The base of a hospital cart has two parallel runners on castors. This member joins them into one frame.

- Runners: round steel tube, 30 mm outside, axes 680 mm apart and level with each other. The member meets both at right angles, on their axes, and is welded.
- It must not rise above or hang below the runners, since the base passes under beds.
- The runners' castors stand up to 327 mm to the side of the member's axis. With one over a dip, 130 N there twists the member with up to 43 N m.
- The splayed uprights on the runners pull it with about 80 N.
- Wiped with disinfectant; coated together with the frame.
- 1,200 a year.

The main load is twist, so I use a closed round section: 30 × 1.5 mm tube in S235, which welds easily. It is as high as the runners, so nothing projects above or below them. Its torsional modulus is 1,823 mm³, and 43 N m gives 24 MPa. The 80 N pull is negligible.

The tube is sawn to 670 mm, and a 30 mm hole saw notches both ends on the runner axes, 680 mm apart. Each end then wraps the runner's side and gives a weld all round, with no gap to fill. A flat-cut end would touch the round runner only along a line.

Both ends are closed by the welds, so a 4 mm hole in the underside at mid-length lets hot air out. Facing down, it doesn't collect cleaning fluid.

CAD program (CadQuery, mm):

```python
"""Cross tube."""

import cadquery as cq

SIDES = (-1, 1)  # the tube's two ends, along x
CART_D, CART_WALL = 30, 1.5
TRACK = 680
FISHMOUTH = 5  # a notched tube ends this far short of its mate's axis


def straight_tube(d, wall, length, plane):
    return cq.Workplane(plane).circle(d / 2).circle(d / 2 - wall).extrude(length)


tube = straight_tube(
    CART_D, CART_WALL, TRACK - 2 * FISHMOUTH, cq.Plane.named("YZ", origin=(FISHMOUTH - TRACK / 2, 0, 0))
)
mates = (
    cq.Workplane("XZ")
    .pushPoints([(s * TRACK / 2, 0) for s in SIDES])
    .circle(CART_D / 2)
    .extrude(CART_D, both=True)
)
vent = cq.Workplane("XY").circle(4 / 2).extrude(-CART_D)  # weld vent

result = tube.cut(mates).cut(vent)
```
